- First gear of a micro servo: it takes the motor's torque to a 30-tooth wheel.
- Datum z = 0 lies 0.1 mm above the deck that the motor hangs under.
- Motor shaft: 1 mm, ending at z 1.3, with a straight knurl 1.08 mm across from z 0 up.
- Wheel: module 0.3, 20 degrees, profile shift -0.5, face from z 0.05 to 0.55, axis 5.54 mm away. The ratio is 30:7.
- A larger wheel passes overhead at z 1.95.
- It goes up through a 4 mm hole in the deck, already on the motor.
- 3.6 mN m at stall on 8.4 V; 17,000 rpm on 6 V and more on 8.4 V.
- Greased, dry room; 30,000 a year.

At stall the teeth carry 3.6 / 1.05 = 3.4 N, which is light enough for free-cutting brass. The blank is turned and drilled, then hobbed.

Seven teeth would be badly undercut, so the profile is shifted by 0.5 module, which takes out most of it. The tips are topped to 2.88 mm to keep a land on them, and pass the deck's hole easily.

The wheel needs only 0.5 mm of face, but the pinion is 1.3 mm long because its grip on the shaft needs the length. The bore is 1 mm and the knurl, 0.08 mm larger, bites into the brass. About 0.3 mm of metal is left under the tooth roots. A 0.1 mm chamfer at the lower mouth leads the shaft in, and the top ends flush with it, 0.65 mm below the wheel overhead.

The part in CadQuery (millimetres):

```python
"""Motor pinion."""

from math import acos, cos, degrees, pi, radians, sin, tan
import cadquery as cq

MESH_1 = (7, 30, 0.5)
MODULE, PRESSURE_ANGLE, BACKLASH = 0.3, 20, 0.02
PINION_ADDENDUM = 0.8  # modules: the shifted pinions are topped to keep a land on their tips
GEAR_CHAMFER = 0.1
PINION_L = 1.3
MOTOR_SHAFT_D = 1


def polar(r, angle):
    return r * cos(radians(angle)), r * sin(radians(angle))


def pinion_of(mesh):
    """Teeth, shift, addendum."""
    return mesh[0], mesh[2], PINION_ADDENDUM


def tip_diameter(teeth, shift, addendum):
    return MODULE * (teeth + 2 * (shift + addendum))


def gear_outline(teeth, shift, addendum):
    """Involute teeth with rounded roots, the first one on +x."""
    alpha = radians(PRESSURE_ANGLE)
    pitch_r = MODULE * teeth / 2
    base_r, tip_r = pitch_r * cos(alpha), tip_diameter(teeth, shift, addendum) / 2
    root_r = pitch_r + (shift - 1.25) * MODULE
    thickness = MODULE * (pi / 2 + 2 * shift * tan(alpha)) - BACKLASH

    def half_angle(r):
        roll = acos(min(base_r / r, 1))
        return degrees(thickness / (2 * pitch_r) + tan(alpha) - alpha - tan(roll) + roll)

    flank = [(r, half_angle(r)) for r in (base_r, (base_r + tip_r) / 2, tip_r)]
    step = 360 / teeth
    outline = cq.Workplane("XY").moveTo(*polar(base_r, -flank[0][1]))
    for k in range(teeth):
        rising = [polar(r, k * step - a) for r, a in flank]
        falling = [polar(r, k * step + a) for r, a in reversed(flank)]
        outline = (
            outline.threePointArc(rising[1], rising[2])
            .threePointArc(polar(tip_r, k * step), falling[0])
            .threePointArc(falling[1], falling[2])
            .threePointArc(polar(root_r, (k + 0.5) * step), polar(base_r, (k + 1) * step - flank[0][1]))
        )
    return outline.close()


pinion = (
    gear_outline(*pinion_of(MESH_1))
    .extrude(PINION_L)
    .faces("<Z")
    .workplane(origin=(0, 0, 0))
    .cskHole(MOTOR_SHAFT_D, MOTOR_SHAFT_D + 2 * GEAR_CHAMFER, 90)
)

result = pinion
```
